This is the fixed part of a drone's outrunner motor: it holds the windings and the bearings. Heights z are from its mounting face, mm.

1. It stands on a flat mount, 52 wide, which reaches 50 from the axis at one end and 112 at the other. Four M4 screws on a 36 circle hold it and enter it by 7. The motor's leads leave through the mount on its midline, 36 from the axis.
2. Two bearings, 12 × 28 × 8, sit at z = 4 to 12 and 16 to 24. Only their inner rings turn. They go in from below. A sleeve 27.95 across follows them, from z = 4 down to −2; it keeps them in and centres the motor in a recess of the mount.
3. The stator has a 44 bore and lies at z = 9 to 25. Its coils reach down to z = 6, between radii 34.5 and 46.
4. A magnet ring, 101 inside and 104 outside, turns from z = 6 up. The rotor closes the top at z = 26.5, round a boss of 16.
5. Thrust 210 N upward; torque 7 N m.
6. The coils need cooling air. Spray is about.
7. 1,600 a year.

Bearings and stator must share one axis, so this is a lathe part in 6061-T6, with the bearing seat turned first. Vents and threads follow on the mill.

The bearing bore is 28.01 mm: the still outer rings slide in and are bonded. At the top it ends in a lip with a 24 mm opening. Upward thrust presses the upper bearing against this lip, whose 1.5 mm thickness shears at under 2 MPa.

Outside, the stator sits on a 43.94 mm spigot, against a 50 mm shoulder at z = 9. The foot is a disc 102 mm across and 4 mm thick, which stays 2 mm below the turning ring and the coils.

There are eight 20 mm vents on a 72 mm circle, one of them on the mount's midline, where the leads leave. The mount covers the vent opposite too, and about half of each of the four beside these. Air comes up to the coils by those four halves and the two vents at the mount's sides, together about 1,200 mm² of the eight vents' 2,500. The M4 threads are 9 mm deep, between bearing bore and stator seat, with 2 mm of wall toward the bore.

CAD program (FreeCAD, mm):

```python
"""Motor base."""

import math
import FreeCAD as App
import Part
from FreeCAD import Vector

PHASE_X = -36
BASE_D, BASE_T, BASE_TOP, BASE_VENT = 102, 4, 25.5, 20
BASE_SHOULDER, MOTOR_PCD = 50, 36
BEARING = (12, 28, 8)  # 6001
BEARING_Z, BEARING_LIP = (4, 16), 24
BEARING_SEAT = BEARING[1] + 0.01
STATOR_BORE = 44
STATOR_Z = (9, 25)
PITCH = {3: 0.5, 4: 0.7, 5: 0.8, 6: 1}


def sin(a):
    return math.sin(math.radians(a))


def cos(a):
    return math.cos(math.radians(a))


def on_circle(diameter, count, start=45):
    return [(diameter / 2 * cos(start + 360 * k / count), diameter / 2 * sin(start + 360 * k / count)) for k in range(count)]


def bore(x, y, d, depth):
    """A cutter for a hole up from the underside."""
    return Part.makeCylinder(d / 2, depth + 0.2, Vector(x, y, -0.2))


def tapped(x, y, m, deep):
    """A metric tapped hole; a blind one is drilled three pitches past its thread."""
    return [bore(x, y, round(m - PITCH[m], 1), deep + 3 * PITCH[m]), bore(x, y, m, deep)]


MOTOR_SCREWS = on_circle(MOTOR_PCD, 4)
BASE_OUTSIDE = [(BASE_D / 2 - 1.5, 0), (BASE_D / 2, 1.5), (BASE_D / 2, BASE_T), (BASE_SHOULDER / 2, BASE_T), (BASE_SHOULDER / 2, STATOR_Z[0]), (STATOR_BORE / 2 - 0.03, STATOR_Z[0]),
                (STATOR_BORE / 2 - 0.03, BASE_TOP - 0.5), (STATOR_BORE / 2 - 0.53, BASE_TOP)]
BASE_INSIDE = [(BEARING_SEAT / 2 + 0.5, 0), (BEARING_SEAT / 2, 0.5), (BEARING_SEAT / 2, BEARING_Z[1] + BEARING[2]), (BEARING_LIP / 2, BEARING_Z[1] + BEARING[2]), (BEARING_LIP / 2, BASE_TOP)]
BASE_BORES = [bore(x, y, BASE_VENT, BASE_T) for x, y in on_circle(-2 * PHASE_X, 8, 0)]
for x, y in MOTOR_SCREWS:
    BASE_BORES += tapped(x, y, 4, 9)

points = [Vector(r, 0, z) for r, z in BASE_OUTSIDE + BASE_INSIDE[::-1]]
profile = Part.Face(Part.makePolygon(points + points[:1]))
base = profile.revolve(Vector(0, 0, 0), Vector(0, 0, 1), 360)
base = base.cut(BASE_BORES)

result = base
Part.show(result)
```
